- Long side wall of a sealed oil tank for a 500 kVA transformer. It holds the oil, cools it and gives way as it swells.
- Datum: inner face of the tank wall, middle of its length. The wall is 1,170 mm long and 1,050 mm high, between a skirt below, a rim above and another wall at each end. All four seams must be oil-tight.
- Heat: the transformer loses 6,400 W. This wall should shed about 2,260 W to still air at 40 °C.
- Swelling: with the oil 60 K warmer than when it is sealed in, it must take up about 9.9 litres.
- Pressure: a relief valve lifts at 0.2 bar; the new tank is tried at 0.35 bar.
- Room: cables pass 340 mm outside the datum face.
- Ventilated room, not rained on.
- 400 a year.

A flat wall of this size has only 1.2 m², so it is folded into 29 deep fins from a coil of 1.5 mm S235, then welded in and painted. The fins are 230 mm deep and 1,020 mm high: 29 x 2 x 0.23 x 1.02 = 13.6 m², or 2,260/13.6 = 166 W/m². Oil fills a 6 mm gap inside each fin. At 40 mm pitch, 31 mm is left between fins for rising air.

The same fins take the swelling. Shared out, 9.9 litres moves each fin's side by only 9.9/13.6 = 0.73 mm on average. The sheet must be thin for that: twice the thickness would need about eight times the pressure.

The fins stop 15 mm short of top and bottom, leaving flat edges for the seams. Folding alone can't do this: a fold runs right across the sheet and leaves the fin open at both ends. So the coil is 1,020 mm wide. After folding, a 1.5 mm strip is welded into each of the 58 fin ends, and a flat strip 15 mm wide is welded along the top and the bottom. These welds must be oil-tight too.

I expect the folds at the fins' feet to take a permanent set at about 0.2 bar. The trial at 0.35 bar must show that the seams and the welds at the fins' ends still hold.

The model, in CadQuery:

```python
"""Long fin wall."""

import cadquery as cq

TANK_Y = 585
FIN_WALL_H = 1050
FIN_T = 1.5
FIN_GAP = 6
FIN_DEPTH = 230
FIN_PITCH = 40
FIN_RIM = 15
LONG_FINS = 29

half = TANK_Y
count = LONG_FINS

wall = cq.Workplane("XY").box(2 * half, FIN_T, FIN_WALL_H, centered=(True, False, False))

fins = (
    cq.Workplane("XZ", origin=(0, FIN_T, FIN_WALL_H / 2))
    .rarray(FIN_PITCH, 1, count, 1)
    .rect(FIN_GAP + 2 * FIN_T, FIN_WALL_H - 2 * FIN_RIM)
    .extrude(-FIN_DEPTH)
)

gaps = (
    cq.Workplane("XZ", origin=(0, 0, FIN_WALL_H / 2))
    .rarray(FIN_PITCH, 1, count, 1)
    .rect(FIN_GAP, FIN_WALL_H - 2 * (FIN_RIM + FIN_T))
    .extrude(-FIN_DEPTH)
)

result = wall.union(fins).cut(gaps)
```
